Just below the chuck of a spin coater, the upper spindle bearing needs a cover that holds its outer ring in place and keeps drips of resist and solvent out, without touching a shaft that turns at 6000 rpm. Taking the housing's end face as zero, the housing is 60 mm outside with a 42 mm bore, the bearing's face lies 3 below, its inner ring is 27 across and must stay free, and a preload spring pushes the outer ring upward with 110 N. The spindle is 26 across from there up to 15, where a 40 mm chuck hub turns, and a fixed sleeve of 64 mm bore stands round it all, filled with nitrogen; the yearly need is 40.

Nothing may rub at 6000 rpm, so the seal is a narrow gap. The bore is 26.5 round the 26 mm spindle, 0.25 all round, and runs for 15 mm. Its upper part is a neck that stands 5 above the cap's face, so a drip that lands on the cap runs round the neck and not into the bearing. The neck ends 2 below the turning hub.

A spigot 41.96 across and 3 long centres the cap in the bearing seat. It presses only on the outer ring, between 36 and 42. Inside that the underside is cut back by 1 mm, because the bore is smaller than the 27 mm inner ring and would otherwise rub on it.

Four M3 screws on a 51 mm circle sit in the middle of the housing's wall and carry 110 / 4 = 28 N each from the spring. The cap is turned from 6061, 59.5 across.

The model, in FreeCAD:

```python
"""Bearing cap. Its spigot centres it in the bearing seat and holds the upper outer ring; its neck is the labyrinth round the spindle."""

import math
import FreeCAD as App
import Part
from FreeCAD import Vector

CLEAR = {2.5: 2.9, 3: 3.4, 4: 4.5, 5: 5.5, 6: 6.6, 8: 9}
BEARING_OD = 42
HOUSING_D = 60
CAP_SPIGOT = 3
SPIGOT_PLAY = 0.04
CAP_T = 8
CAP_H = 13
CAP_SCREW_R = 25.5
SHOULDER_D = 26
PZ = Vector(0, 0, 1)


def ring(radius, count, start=0):
    return [polar(radius, start + 360 * k / count) for k in range(count)]


def polar(radius, angle):
    return radius * math.cos(math.radians(angle)), radius * math.sin(math.radians(angle))


def section(points):
    """A half section (r, z) to revolve about z."""
    corners = [Vector(r, 0, z) for r, z in points]
    return Part.Face(Part.makePolygon(corners + corners[:1]))


outer, bore, spigot, foot = HOUSING_D / 2 - 0.25, SHOULDER_D / 2 + 0.25, (BEARING_OD - SPIGOT_PLAY) / 2, -CAP_SPIGOT
neck = 17
profile = section([(18, foot), (spigot, foot), (spigot, 0), (outer, 0), (outer, CAP_T - 2), (outer - 1, CAP_T), (neck, CAP_T), (neck, CAP_H), (bore, CAP_H), (bore, foot + 1), (18, foot + 1)])
cap = profile.revolve(Vector(0, 0, 0), PZ, 360)

# Round the corner between the neck and the top of the flange
root = [
    e for e in cap.Edges
    if isinstance(e.Curve, Part.Circle)
    and abs(e.Curve.Radius - neck) < 1e-6
    and abs(e.Curve.Center.z - CAP_T) < 1e-6
]
cap = cap.makeFillet(1, root)

# Screw holes
holes = [Part.makeCylinder(CLEAR[3] / 2, CAP_T, Vector(x, y, 0), PZ) for x, y in ring(CAP_SCREW_R, 4)]
result = cap.cut(holes)

Part.show(result)
```
